Two welded steel pedestals carry the long axis of a robot. This part stiffens the joint between a pedestal's column and its end plates, fore and aft.

- Column: 60 mm square tube, wall 4 mm, 196 mm long, welded all round to a plate at each end.
- End plate: 10 mm thick, reaching 30 mm beyond the column's front and rear faces.
- Bolts: M8 with 16 mm washers, 14 mm out from those faces and 43 mm to either side of the column's centre line.
- Two of these parts at each end of a column, one in front and one behind.
- Load: a hard stop pushes 1,070 N fore and aft, shared by two pedestals. With both ends held, each joint sees about 52 N m.
- Coated with the pedestal; 800 a year.

With 52 N m on a joint the stresses are low, so this is a part for stiffness. If the two gussets took the whole moment, their feet, about 91 mm apart, would carry 570 N each: under 4 MPa on a foot of 21 x 8 mm.

A flat triangle of S235 does this, laser-cut from 8 mm plate and welded on. It runs 60 mm up the column and 26 mm out along the plate, 4 mm short of the plate's edge, which leaves room to end the weld. Centred on the column, it stays well clear of the washers.

The inner corner is cut off by 5 mm, so that the gusset sits down over the weld between column and plate. Both tips end in a blunt 3 mm edge; a sharp point would burn away under the torch.

The part in build123d (millimetres):

```python
"""Gusset."""

import math
from build123d import *

GUSSET = (26, 60, 8)


def outline(points, on=Plane.XY, rounds=()):
    """A closed sketch. rounds: (radius, corners) pairs."""
    with BuildSketch() as sketch:
        with BuildLine():
            Polyline(*points, close=True)
        make_face()
        for radius, corners in rounds:
            fillet([v for v in sketch.vertices() if any(math.dist((v.X, v.Y), c) < 0.01 for c in corners)], radius)
    return on * sketch.sketch


def prism(points, length, on=Plane.XY, rounds=(), mode=Mode.ADD):
    extrude(outline(points, on, rounds), length, dir=on.z_dir, mode=mode)


w, h, t = GUSSET
with BuildPart() as p:
    prism([(5, 0), (w, 0), (w, 3), (3, h), (0, h), (0, 5)], t)

result = p.part
```
